Job: stiffen the moving end of a piezo bender and join it to a linkage. One piece lies on each side of the bender's metal core.

Datum: the bender's end face, on its centreline; y runs back along the bender.
- The core is 0.03 mm thick and will be cut to the same outline as this piece.
- At y = 0.95 mm the piece butts against a ceramic plate 0.1 mm thick and 0.6 mm tall.
- A cheek is glued over the outside and bridges that butt joint, so both surfaces must be flush.
- At y = 0 the end is glued to a plate that stands across it and is at least 2.2 mm tall there.
- The end pushes with up to 0.042 N, sideways.
- Core and ceramic faces differ by up to 210 V.

Twenty a year.

Flush with the ceramic means 0.1 mm thick, and the voltage rules out metal or carbon. Phenolic laminate comes in that thickness, insulates, and can be cut by laser.

What is left to choose is the shape between the two ends. The ceramic is only 0.6 mm tall, which makes a short glue line against the cross plate. So the piece flares from 0.6 mm at the ceramic to 1.8 mm at the end face. That triples the edge that is glued, and it still lies within the 2.2 mm of the plate. The two pieces offer 2 × 0.1 × 1.8 = 0.36 mm², so 0.042 N shears the joint by about 0.12 MPa.

The flare is straight and symmetrical, so one outline serves both sides of the core.

The model, in build123d:

```python
"""Tip piece, drawn flat. x runs back along the bender, y is the height; the end face lies at x = HINGE_REAR = -3.351, not at 0."""

from build123d import *

FILM = 0.006
PZT_T = 0.1
PZT_Y, TIP_H, SHOULDER_H = (-2.4, 6.1), 0.6, 1.8  # the free, tapered length
PAN_Y = -3.7
BOND = 0.01  # pressed glue line between a film and a plate
LEAF_T, CRANK_T = 0.13, 0.18  # thicknesses of the cross plate, and of the linkage's crank farther forward
FILM_SEAT = FILM / 2 + BOND  # from the middle of a film to a plate
LINK_Y = PAN_Y + CRANK_T + 2 * FILM_SEAT
HINGE_REAR = LINK_Y + FILM_SEAT + LEAF_T


def mirrored(*upper):
    """A closed outline from its upper half, which runs from left to right."""
    return [(u, -v) for u, v in upper] + list(reversed(upper))


TIP_EDGE = [(HINGE_REAR, SHOULDER_H / 2), (PZT_Y[0], TIP_H / 2)]
outline = mirrored(*TIP_EDGE)
thickness = PZT_T
tabs = ()
windows = ()
holes = ()
corner = 0.0

with BuildPart() as part:
    with BuildSketch() as sketch:
        Polygon(*outline, align=None)
        if corner:
            chamfer(sketch.vertices(), corner)
        for tab in tabs:
            Polygon(*tab, align=None)
        for window in windows:
            Polygon(*window, align=None, mode=Mode.SUBTRACT)
        for centre, diameter in holes:
            with Locations(centre):
                Circle(diameter / 2, mode=Mode.SUBTRACT)
    extrude(amount=thickness)

result = part.part
```
